- A closed duct under the roof of a packaging cell, for wiring that is added later.
- It hangs below four cross beams, each 60 mm wide. From the duct's middle, their centres lie at −575, −175, 175 and 575 mm.
- Each beam has one M6 thread in its underside, on the duct's centre line, 9 mm of it usable.
- A robot's mounting plate begins 80 mm to one side of that centre line.
- Load: its own weight and about 2 kg of cable.
- It hangs over open food packs, so nothing may flake off.
- Yearly need: 200.

A closed box keeps added cables off the product, and an aluminium section needs no paint that could flake. I take 60 × 36 mm with 3 mm walls, sawn to 1,230 mm, so that it passes the outer beams by 10 mm at each end. It weighs 524 mm² × 1,230 mm × 2.7 g/cm³ = 1.7 kg. The longest span between screws is 400 mm, so bending is no concern.

Half the width is 30 mm, which leaves 50 mm to the robot's plate.

The screws sit inside. Each beam gets a 6.6 mm hole in the upper wall and a 14 mm hole below it, through which the M6 screw and its key pass. An M6 × 12 then reaches 9 mm into the beam. The rail is deburred after drilling and stays bare.

The sawn and drilled section alone is not closed: four 14 mm holes face down onto the packs and both ends are open, so dirt or a loosened screw, whose head is only 10 mm wide, could fall out. Once the screws are tight, I therefore close each hole with a 14 mm snap-in plug for a 3 mm wall, and each end with a push-in plastic cap for the 54 × 30 mm opening, with a grommet where a cable enters. That takes four plugs and two caps for each duct, or 800 and 400 a year.

The part in build123d (millimetres):

```python
"""Ceiling rail."""

from build123d import *

CROSS_W = 60
DUCT_W = 60
DUCT_H = 36
DUCT_WALL = 3
ARM_Y = (-550, 200)
ROBOT_BOLTS = [(x, y) for x in (-128, 292) for y in (-200, 200)]
CLEAR = {3: 3.4, 4: 4.5, 5: 5.5, 6: 6.6, 8: 9, 10: 11, 12: 13.5, 16: 17.5}
UP = (0, 0, 1)
DOWN = (0, 0, -1)
RIGHT = (1, 0, 0)
BACK = (0, 1, 0)
HANGS = (Align.CENTER, Align.CENTER, Align.MAX)


def facing(way, points):
    """Places on a face that looks along way: for holes, and for the screws in them."""
    return [Plane(origin=p, z_dir=way, x_dir=BACK if abs(way[0]) > 0.5 else RIGHT).location for p in points]


def on_top(z, points=((0, 0),)):
    return facing(UP, [(x, y, z) for x, y in points])


def under(z, points=((0, 0),)):
    return facing(DOWN, [(x, y, z) for x, y in points])


def hole(places, d, depth):
    with Locations(*places):
        Cylinder(d / 2, depth, align=HANGS, mode=Mode.SUBTRACT)


def tube_section(w, h, wall, plane=Plane.XY):
    with BuildSketch(plane) as section:
        RectangleRounded(w, h, 1.5 * wall)
        RectangleRounded(w - 2 * wall, h - 2 * wall, 0.5 * wall, mode=Mode.SUBTRACT)
    return section.sketch


CROSS_Y = [y + dy for y in ARM_Y for _, dy in ROBOT_BOLTS[:2]]
DUCT_L, DUCT_Y = CROSS_Y[-1] - CROSS_Y[0] + CROSS_W + 20, (CROSS_Y[0] + CROSS_Y[-1]) / 2

with BuildPart() as rail:
    extrude(tube_section(DUCT_W, DUCT_H, DUCT_WALL, Plane.XZ.shift_origin((0, 0, DUCT_H / 2))), DUCT_L / 2, both=True)
    hole(on_top(DUCT_H, [(0, y - DUCT_Y) for y in CROSS_Y]), CLEAR[6], DUCT_WALL)
    hole(under(0, [(0, y - DUCT_Y) for y in CROSS_Y]), 14, DUCT_WALL)  # for screw and key; plugs close these holes, and caps the ends

result = rail.part
```
